A hand turns this part to drive a salad spinner's pinion. Heights are from a polished track in the lid, radii from the crank's own axis. The track spans radii 49.5 to 52.4 mm, inside a wall of 53 mm radius; a collar beyond it, out to 66 mm, rises 11.5 mm. The lid's bearing is 14 mm across, with a 10 mm bore from −3 to 14.5 mm, and gussets round its foot slope from 4 mm high down to the lid's floor at 21 mm radius. A 12 mm washer and an ST4.2 screw hold the crank from below. The pinion has 19 teeth of module 1.25 and 20°, stands 36.25 mm away between 0.5 and 8.5 mm, and can float up 0.75 mm. A knob of 24.6 mm radius, with a 10 mm bore ending 14 mm above its seat, turns on the crank and rests on a ring of radii 10.8 to 12.3 mm. It must stay within 120.5 mm of the pinion's axis. It takes 100 N down, or 50 N sideways 25 mm above its seat. Wet use; 200,000 a year.

An internal gear round the pinion keeps the drive compact. The centre distance fixes its teeth: 19 + 2 × 36.25 / 1.25 = 77. I put the knob at 52 mm radius, where its edge stays over 7 mm inside the limit.

That also puts it almost straight above a smooth ring under the disc's edge, 1.9 mm wide and 0.3 mm above the track. The 9.8 mm spindle has 0.1 mm of play a side, enough for the rim to dip about 0.6 mm. The ring therefore lands first and takes the lean.

The knob's boss passes 3 mm above the collar. Its post is 9.7 mm thick and braced by three ribs. A 50 N push bends it by about 1,300 N mm, or 15 MPa.

I mould it in ABS, which is stiff and strong enough for that. Twelve ribs stiffen the disc and rise outward to clear the pinion by 2 mm. Teeth, ribs and spindle all open downward, so the core forms them without slides. The boss is cored from both sides and drained.

The model, in CadQuery:

```python
"""Crank disc. Its z = 0 is the foot of the skirt, 1 mm above the lid's track.

WELL_Z, TRACK_Z, PINION_Z, BEARING_TOP and CRANK_Z are heights above the bowl's rim, which lies 6 mm below the track.
"""

import cadquery as cq
from math import acos, asin, cos, hypot, pi, radians, sin, tan

WALL = 2
PLAY, SPINDLE_PLAY = 0.15, 0.1  # a side, in each bearing and in the crank's
FLOAT = 0.5  # end float of the crank and knob
DRAFT = 0.6
CORNER = 0.6  # radius in inside corners
MODULE = 1.25
PRESSURE_ANGLE = 20
RING_TEETH = 77
BACKLASH = 0.2
FACE = 8
WELL_Z = 5  # floor of the well
TRACK_Z = 6
GUSSET_R = 22
PINION_Z = 6.5
POST_D, BEARING_TOP = 10, 20.5  # bearings of the crank and knob
CRANK_Z, CRANK_ANGLE, CRANK_R = 7, 208, 52
DISC_R, DISC_EDGE, DISC_H = 52, 9.5, 16.5
DISC_OUTSIDE = [(DISC_R - 0.2, 0), (DISC_R, DISC_EDGE), (51.6, 10.6), (50.6, 11.2), (0, DISC_H)]
DISC_INSIDE = [(0, DISC_H - WALL), (46.3, 10), (46.5, 0)]
GLIDE_R, GLIDE_EDGE, GLIDE_GAP = 49.9, 0.4, 0.3  # smooth ring under the skirt, outside the teeth, and its gap above the lid's track
HEADROOM = 2  # from the pinion up to the ribs and the roof of the tooth gaps: more than the disc's dip and the pinion's float
DISC_RIBS, DISC_RIB_W, DISC_RIB_Z, DISC_HUB_R = 12, 1.1, 4, 8  # ribs under the dome, from a hub that stands round the lid's bearing
ARM_START, ARM_END, ARM_TOP_W, ARM_BASE_W, ARM_BLEND = 2, 49, 11, 26, 2
ARM_HOLLOW = 14  # where the arm's coring begins
BOSS_R, BOSS_Z, BOSS_TOP = 13.2, 13.5, 25.5
BOSS_RIBS, BOSS_RIB_W, BOSS_DRAIN_D = 3, 1.6, 3
PILOT_D = 3.4  # for an ISO 7049 ST4.2 tapping screw
SLEEVE_H = 14
SPINDLE_END = WELL_Z - WALL - FLOAT - CRANK_Z
POST_TOP = BOSS_TOP + SLEEVE_H + FLOAT


def lean(height, angle=DRAFT):
    return height * tan(radians(angle))


def dome_middle(top, edge):
    """The middle of a dome's arc, which is level at its top."""
    drop = top[1] - edge[1]
    radius = (edge[0] ** 2 + drop ** 2) / (2 * drop)
    half = asin(edge[0] / radius) / 2
    return radius * sin(half), top[1] - radius * (1 - cos(half))


def teeth(count, inner, outer, thickness, root, tip, z):
    """Involute flanks from inner to outer radius, closed by arcs through root and tip; one tooth of the outline lies at 90° - CRANK_ANGLE from the arm, toward the pinion as assembled."""
    pitch_r = MODULE * count / 2
    base_r = pitch_r * cos(radians(PRESSURE_ANGLE))
    involute = lambda r: tan(acos(min(base_r / r, 1))) - acos(min(base_r / r, 1))
    half = lambda r: thickness / 2 / pitch_r + involute(pitch_r) - involute(r)
    arcs = []
    for k in range(count):
        a = radians(90 - CRANK_ANGLE) + 2 * pi * k / count
        at = lambda r, turn: cq.Vector(r * cos(a + turn), r * sin(a + turn), z)
        flank = lambda r, way: at(r, way * half(r))
        arcs += [
            cq.Edge.makeThreePointArc(flank(inner, -1), flank(pitch_r, -1), flank(outer, -1)),
            cq.Edge.makeThreePointArc(flank(outer, -1), at(tip, 0), flank(outer, 1)),
            cq.Edge.makeThreePointArc(flank(outer, 1), flank(pitch_r, 1), flank(inner, 1)),
            cq.Edge.makeThreePointArc(flank(inner, 1), at(root, pi / count), at(inner, 2 * pi / count - half(inner))),
        ]
    return cq.Wire.assembleEdges(arcs)


def crank_arm(t, start, end):
    """The wedge from the middle of the disc to the boss, with its skin moved in by t."""
    top, base = DISC_H - 0.1 - t, DISC_EDGE
    flare = (ARM_BASE_W - ARM_TOP_W) / 2 * (top - base) / (DISC_H - base)
    sections = []
    for x in (start, end):
        half = ARM_TOP_W / 2 * x / ARM_END - 0.4 * t
        corners = [(-half - flare, base), (half + flare, base), (half, top), (-half, top)]
        sections.append(cq.Wire.makePolygon([cq.Vector(x, y, z) for y, z in corners], close=True))
    return cq.Solid.makeLoft(sections)


def crank_boss(radius, foot, top):
    """A drafted round on the knob's axis."""
    cone = cq.Solid.makeCone(radius, radius - lean(top - foot, 1), top - foot)
    return cone.moved(cq.Plane((CRANK_R, 0, foot), (-1, 0, 0), (0, 0, 1)).location)


def on_seam(edge):
    """Whether an edge lies where the arm meets the boss."""
    middle = edge.positionAt(0.5)
    return (
        middle.x < CRANK_R
        and BOSS_Z < middle.z < DISC_H
        and abs(hypot(middle.x - CRANK_R, middle.y) - BOSS_R) < 0.4
    )


post, spindle, pitch_r, seat = POST_D / 2 - PLAY, POST_D / 2 - SPINDLE_PLAY, MODULE * RING_TEETH / 2, BEARING_TOP - CRANK_Z
tip, root, floor = pitch_r - 0.9 * MODULE, pitch_r + 1.33 * MODULE, BOSS_Z + WALL
roof = PINION_Z + FACE + HEADROOM - CRANK_Z
gaps = [
    teeth(RING_TEETH, tip - lean(z), root - 0.3 - lean(z), (pi * MODULE + BACKLASH) / 2 + 2 * lean(FACE / 2 - z),
          tip - lean(z), root - lean(z), z)
    for z in (0, BOSS_Z + 1)
]

# room inside the teeth, which also cores the boss from below
gear = (
    cq.Workplane("XY")
    .cylinder(2 * roof, DISC_R)
    .union(crank_boss(BOSS_R - WALL, FACE, BOSS_Z))
    .intersect(cq.Workplane(obj=cq.Solid.makeLoft(gaps, True)))
)

foot, rim, bend, brow, crown = DISC_OUTSIDE
disc = (
    cq.Workplane("XZ")
    .moveTo(0, 0)
    .lineTo(*foot)
    .lineTo(*rim)
    .threePointArc(bend, brow)
    .threePointArc(dome_middle(crown, brow), crown)
    .close()
    .revolve(360, (0, 0, 0), (0, 1, 0))
)
ceiling, shoulder, skirt = DISC_INSIDE
hollow = (
    cq.Workplane("XZ")
    .moveTo(0, 0)
    .lineTo(*ceiling)
    .threePointArc(dome_middle(ceiling, shoulder), shoulder)
    .lineTo(*skirt)
    .close()
    .revolve(360, (0, 0, 0), (0, 1, 0))
)
overhang = (
    cq.Workplane("XZ")
    .polyline([(DISC_R, DISC_EDGE), (2 * DISC_R, DISC_EDGE), (2 * DISC_R, BOSS_Z), (DISC_R + 0.1, BOSS_Z)])
    .close()
    .revolve(360, (0, 0, 0), (0, 1, 0))
)

crank = (
    cq.Workplane(obj=crank_boss(BOSS_R, DISC_EDGE, BOSS_TOP))
    .edges(">Z")
    .fillet(CORNER)
    .cut(overhang)
    .union(disc)
    .union(cq.Workplane(obj=crank_arm(0, ARM_START, ARM_END)))
)
crank = crank.edges().filter(on_seam).fillet(ARM_BLEND)
crank = (
    crank.cut(hollow)
    .cut(cq.Workplane(obj=crank_arm(WALL, ARM_HOLLOW, CRANK_R - BOSS_R - 0.5)))
    .cut(gear)
)

# glide ring
glide = cq.Workplane("XY").circle(DISC_OUTSIDE[0][0]).circle(GLIDE_R).extrude(TRACK_Z + GLIDE_GAP - CRANK_Z)
crank = crank.union(glide).edges("<Z").fillet(GLIDE_EDGE)

# the boss is cored from above
boss_floor = cq.Workplane("XY", origin=(CRANK_R, 0, floor))
core = boss_floor.circle(BOSS_R - WALL - 0.2 - lean(BOSS_TOP - floor)).extrude(BOSS_TOP - floor, taper=-DRAFT)
crank = crank.cut(core)

# knob post
knob_post = (
    cq.Workplane("XY", origin=(CRANK_R, 0, floor))
    .circle(post + lean(BOSS_TOP - floor))
    .extrude(POST_TOP - floor, taper=DRAFT)
)
# ribs that brace the post
braces = (
    cq.Workplane("XY", origin=(CRANK_R, 0, floor))
    .polarArray(BOSS_R - post, 0, 360, BOSS_RIBS)
    .rect(BOSS_R - post - 0.5, BOSS_RIB_W)
    .extrude(BOSS_TOP - floor - 1, taper=DRAFT)
)
# drains between the ribs
drains = (
    cq.Workplane("XY", origin=(CRANK_R, 0, floor))
    .polarArray((BOSS_R - WALL + post) / 2, 180 / BOSS_RIBS, 360, BOSS_RIBS)
    .circle(BOSS_DRAIN_D / 2)
    .extrude(-(WALL + 0.5))
)
crank = crank.union(knob_post).union(braces).cut(drains)

# spindle, thrust shoulder and hub
hub = [(DISC_HUB_R, seat), (DISC_HUB_R + 0.1, DISC_RIB_Z), (DISC_HUB_R + 1.3, DISC_RIB_Z), (DISC_HUB_R + 1.4, DISC_H - 1)]
crank = crank.union(
    cq.Workplane("YZ")
    .polyline([(0, SPINDLE_END), (spindle - lean(seat - SPINDLE_END), SPINDLE_END), (spindle, seat), *hub, (0, DISC_H - 1)])
    .close()
    .revolve(360, (0, 0, 0), (0, 1, 0))
)

# ribs, which rise outward to clear the pinion
rib_room = (
    cq.Workplane("XZ")
    .polyline([
        (DISC_HUB_R + 0.7, DISC_RIB_Z + 0.1), (GUSSET_R - 1, DISC_RIB_Z + 2), (GUSSET_R + 1, roof), (tip - 1, DISC_EDGE + 0.8),
        (DISC_R / 2, DISC_H - 2.5), (DISC_HUB_R + 0.7, DISC_H - 1.3),
    ])
    .close()
    .revolve(360, (0, 0, 0), (0, 1, 0))
)
ribs = (
    cq.Workplane("XY", origin=(0, 0, DISC_RIB_Z))
    .polarArray(DISC_R / 2, 180 / DISC_RIBS, 360, DISC_RIBS)
    .rect(DISC_R - DISC_HUB_R, DISC_RIB_W)
    .extrude(DISC_H - DISC_RIB_Z, taper=-DRAFT)
    .intersect(rib_room)
)
crank = crank.union(ribs)

# pilot holes, narrowing from their mouths
post_pilot = (
    cq.Workplane("XY", origin=(CRANK_R, 0, floor))
    .circle(PILOT_D / 2 - lean(POST_TOP - floor))
    .extrude(POST_TOP - floor, taper=-DRAFT)
)
spindle_pilot = (
    cq.Workplane("XY", origin=(0, 0, SPINDLE_END))
    .circle(PILOT_D / 2)
    .extrude(DISC_H - WALL - SPINDLE_END, taper=DRAFT)
)
crank = crank.cut(post_pilot).cut(spindle_pilot)

result = crank
```
